The upright that joins a robot's sensor turret to the box behind it. Datum: middle of its lower edge on the deck, x sideways, y up; mm.

- Box wall behind: 3 thick. Two M4 × 12 screws with 1 mm washers come through it from inside the box at (±68, 74).
- Turret sides: 3 thick, outer faces at x ±82, each with a tab 30 high centred at y 46.5.
- A sensor shelf is cemented to the front face, y 93 to 96.
- Cables pass through an opening 108 × 16 centred at y 62.
- A cover in front, with its top at y 152, is held by two 2.9 mm screws from behind at (±40, 143).
- 50 N presses down on the cover, 30 in front of the plate.
- Indoors; a single piece each year.

The box screws come from behind with 12 − 3 − 1 = 8 mm of thread left, and nobody can reach a nut inside the turret. An 8 mm acrylic plate uses all of that length in tapped M4 holes and also cements to the shelf and sides.

The thickness helps the plate stand up to a hand on the cover. The weakest level is where the cable slot and side notches overlap, and 50 mm of width remains there. The stress is 50 × 34 / (50 × 8² / 6) = 3.2 MPa.

The plate is 164 mm wide, flush with the turret's sides, and ends at y = 153, just above the cover. Notches of 30.3 mm take the side tabs. The upper corners have a 1.5 mm radius for the hand. The laser cuts the outline and slot; the screw holes are drilled, and the lower pair is tapped.

CAD program (FreeCAD, mm):

```python
"""Turret back."""

import FreeCAD as App
import Part
from FreeCAD import Vector

ACRYLIC, THICK_ACRYLIC = 3, 8
PLAY = 0.3
CLEAR = {2: 2.4, 3: 3.4, 4: 4.5, 6: 6.6}  # clearance holes, by thread
CORNER_R = 1.5  # of corners that a hand meets
FRAME_TOP = 105
DECK_TOP = FRAME_TOP + ACRYLIC
FINGER = 30  # height of the tab on each turret side
TURRET_W = 164
TURRET_TOP = 261
UPPER_SHELF = 204
CHEEK_H = UPPER_SHELF - ACRYLIC - DECK_TOP
CAP_SCREW_X = 40
CAP_SCREW_Z = 251
TURRET_SCREW_X, TURRET_SCREW_Z = 68, 182
LOOM_W = 108
LOOM_H = 16
LOOM_Z = 170
SIDES = (1, -1)  # left, right


def upright_edges(shape):
    return [e for e in shape.Edges if abs(e.CenterOfMass.z - THICK_ACRYLIC / 2) < 0.01]


height = TURRET_TOP - DECK_TOP
back = Part.makeBox(TURRET_W, height, THICK_ACRYLIC, Vector(-TURRET_W / 2, 0, 0))
top_corners = [e for e in upright_edges(back) if e.CenterOfMass.y > height / 2]
back = back.makeFillet(CORNER_R, top_corners)

cuts = []
for s in SIDES:
    cuts.append(Part.makeBox(
        2 * ACRYLIC, FINGER + PLAY, THICK_ACRYLIC,
        Vector(s * TURRET_W / 2 - ACRYLIC, (CHEEK_H - FINGER - PLAY) / 2, 0)))

loom = Part.makeBox(LOOM_W, LOOM_H, THICK_ACRYLIC,
                    Vector(-LOOM_W / 2, LOOM_Z - DECK_TOP - LOOM_H / 2, 0))
cuts.append(loom.makeFillet(3, upright_edges(loom)))

for s in SIDES:
    cuts.append(Part.makeCylinder(
        4 / 2, THICK_ACRYLIC,
        Vector(s * TURRET_SCREW_X, TURRET_SCREW_Z - DECK_TOP, 0)))  # M4
for s in SIDES:
    cuts.append(Part.makeCylinder(
        CLEAR[3] / 2, THICK_ACRYLIC,
        Vector(s * CAP_SCREW_X, CAP_SCREW_Z - DECK_TOP, 0)))

result = back.cut(cuts).removeSplitter()
Part.show(result)
```
